The upper half of our press tool is turned over in the crane, hanging under a spreader beam from one swivel ring at each end. I need the piece that carries a ring on the end face of its mild steel shoe: two a tool, 20 a year.

The shoe is 50 mm thick, and its end face may be drilled and tapped. Measured from the shoe's back, the ring's axis must lie at 65 mm, on the centre line and square to the end face. That line runs through the half's centre of mass. The ring has an M16 thread 24 mm long and a 39 mm seat, and it pulls sideways 14 mm above that seat.

We estimate the half at 790 kg, still to be weighed, so each ring carries 3.9 kN (790 x 9.81 / 2). The pull swings right round as the half turns.

The piece stays on in the press. Nothing may stand past the shoe's back, which is clamped to the slide. With the tool closed, the strip passes at 128 mm. Clamp slots begin 139 mm either side of the centre line.

The ring's axis lies 15 mm beyond the shoe's front, where there is no metal to tap. A plain block bolted to the end face brings the thread there. It is milled from S235, since the stresses are low.

The block is 86 x 130 x 30 mm. It starts 2 mm short of the shoe's back, so the slide seats freely, and ends at 88 mm, 40 mm clear of the strip. That leaves 23 mm beyond the ring's axis, enough for its whole 39 mm seat. The 30 mm thickness takes all 24 mm of the ring's thread.

Two M12 screws, 90 mm apart, enter the middle of the shoe's thickness. The ring pulls 44 mm outside the shoe, and the block can tip about an edge 22 mm from the screws. They share 3.9 x 44 / 22 = 7.8 kN, or 46 MPa each on 84 mm².

Across the counterbores, bending is 3,900 x 29 / (90 x 30² / 6) = 8 MPa. The heads are sunk 13 mm deep, with 17 mm of steel under them.

The model, in FreeCAD:

```python
"""Lifting lug.

The side against the shoe's end face lies at z = 0. x runs from the shoe's back toward the strip, and x = 0 is 45 mm from that back.
"""

import FreeCAD as App
import Part
from FreeCAD import Vector

EDGE = 1
SHOE_T = 50
CLEAR = {4: 4.8, 6: 7, 8: 9, 10: 11, 12: 13.5}
SINK = {4: (8, 6), 6: (11, 7), 8: (15, 9), 10: (18, 11), 12: (20, 13)}
RING_D = 16
RING_Z = 65
LUG_REACH = RING_Z - SHOE_T / 2
LUG_L, LUG_W, LUG_T, LUG_SCREW_Y = LUG_REACH + 46, 130, 30, 45


def rows(xs, *ys):
    """Places at each x, at each y on both sides of the strip's centre line."""
    return [(x, side * y) for x in xs for y in ys for side in ((-1, 1) if y else (1,))]


LUG_THREAD, LUG_HOLES = rows([LUG_REACH / 2], 0), rows([-LUG_REACH / 2], LUG_SCREW_Y)


def holes(shape, places, z, d, depth):
    """Flat-bottomed holes: downward from the height z, or upward from the underside if z is 0."""
    for x, y in places:
        shape = shape.cut(Part.makeCylinder(d / 2, depth, Vector(x, y, z - depth if z else 0)))
    return shape


def slab(length, width, thickness):
    plate = Part.makeBox(length, width, thickness, Vector(-length / 2, -width / 2, 0))
    edges = [e for e in plate.Edges if e.BoundBox.ZLength < thickness / 2]
    return plate.makeChamfer(EDGE, edges)


lug = slab(LUG_L, LUG_W, LUG_T)
lug = holes(lug, LUG_THREAD, 0, RING_D, LUG_T)
lug = holes(lug, LUG_HOLES, 0, CLEAR[12], LUG_T)
lug = holes(lug, LUG_HOLES, LUG_T, *SINK[12])

result = lug
Part.show(result)
```
